A robot-type joint turns on one crossed-roller bearing. This part holds the bearing's outer race in its housing and carries the joint's lip seal. Datum: the race's exposed face, with distances outward along the axis.

- Outer race: 150 mm outside, 135 mm inside. The inner race, up to 133 mm across, turns and must not be touched.
- Housing: 172 mm outside. Its mouth lies 1.25 mm out and is free for fixing from 154 mm diameter outward. A step inside it, with its floor 0.3 mm out, takes a 150 × 1.5 O-ring. At that floor the race's 150 mm bore begins, with a 0.5 mm chamfer.
- Lip seal: 125 × 140 × 7, running on a 125 mm land.
- A turning flange passes 12 mm out. Fixed parts surround the housing at 172.2 mm.

Shock brings 1,050 N m of overturning, which tries to pull the race out. Two per product, 50 a year.

Clamping the race comes first. A 1.5 mm high pilot presses on it from 142 to 150 mm diameter, while the flange stops 0.25 mm short of the housing. The screws therefore always load the race, even one at the narrow end of its tolerance. The same face squeezes the O-ring to 1.2 mm.

Sixteen M4 screws on a 161 circle share the overturning load: 4 × 1,050 / (16 × 0.161) = 1.6 kN on the worst one. Tightened to about 3.9 kN, they keep the race seated.

The lip seal sits in a 140 mm bore against a 2 mm shoulder, which stays 1 mm clear of the turning race. The flange is 8.5 mm thick, with screw heads sunk 4.5 mm. The ring ends 10 mm out, 2 mm from the turning flange.

Nothing centres the ring. Its pilot reaches only 0.3 mm into the housing's bore, where the chamfer still is, and the 4.5 mm screw holes let it sit 0.25 mm off centre. At the housing's 172 mm, its outside would have only 0.1 mm to the fixed parts around it, and could stand 0.15 mm in their way. The outside is therefore 171.4 mm, which leaves 0.15 mm, or 0.05 mm where those parts touch the housing. The lip seal bears the 0.25 mm.

It is turned from 6061-T6 tube, and drilled between its two chuckings.

The model, in OpenSCAD:

```openscad
// Seal ring. Clamps the outer race and carries the lip seal.
//
// z runs inward, against the brief's distances; the race's exposed face is at z = 6.

$fn = 96;
eps = 0.01;

LEAD_IN = 0.5;  // chamfer on turned corners and on the mouths of seats
CLEARANCE = 4.5;  // M4
CAP_HEAD = 7;

HUB_FACE = -6;
ROLLER_OD = 150;
ROLLER_Z = 6;
SEAL_OD = 140;
SEAL_W = 7;
CARTRIDGE_D = 172;
WIDE_FIT = 0.1;
SEAL_RING_SCREWS = 16;
SEAL_RING_SCREWS_D = 161;

RING_FACE = ROLLER_Z - 1.5;  // of the seal ring, which squeezes an O-ring into the housing's mouth
SEAL_Z = HUB_FACE + 2;
RING_D = CARTRIDGE_D - 0.6;  // clears the parts around it even when the ring sits 0.25 off centre

// A turned section (r, z) with a lead-in on each square outer corner.
SEAL_RING = [
    [SEAL_OD / 2, SEAL_Z + LEAD_IN],
    [SEAL_OD / 2 + LEAD_IN, SEAL_Z],
    [RING_D / 2 - LEAD_IN, SEAL_Z],
    [RING_D / 2, SEAL_Z + LEAD_IN],
    [RING_D / 2, RING_FACE - LEAD_IN],
    [RING_D / 2 - LEAD_IN, RING_FACE],
    [(ROLLER_OD - WIDE_FIT) / 2, RING_FACE],
    [(ROLLER_OD - WIDE_FIT) / 2, ROLLER_Z],
    [71, ROLLER_Z],
    [71, ROLLER_Z - 1],
    [66 + LEAD_IN, ROLLER_Z - 1],
    [66, ROLLER_Z - 1 - LEAD_IN],
    [66, SEAL_Z + SEAL_W + LEAD_IN],
    [66 + LEAD_IN, SEAL_Z + SEAL_W],
    [SEAL_OD / 2, SEAL_Z + SEAL_W]
];

// A clearance hole, counterbored for a socket head; its mouth is at z = 0 and it runs up.
module cleared(depth, head_depth) {
    translate([0, 0, -eps])
        cylinder(d = CAP_HEAD + 1, h = head_depth + eps);
    translate([0, 0, -eps])
        cylinder(d = CLEARANCE, h = depth + 2 * eps);
}

difference() {
    rotate_extrude($fn = 360)
        polygon(SEAL_RING);

    // the first screw lies half a step from +x
    for (k = [0 : SEAL_RING_SCREWS - 1])
        rotate([0, 0, (k + 0.5) * 360 / SEAL_RING_SCREWS])
            translate([SEAL_RING_SCREWS_D / 2, 0, SEAL_Z])
                cleared(RING_FACE - SEAL_Z, head_depth = 4.5);
}
```
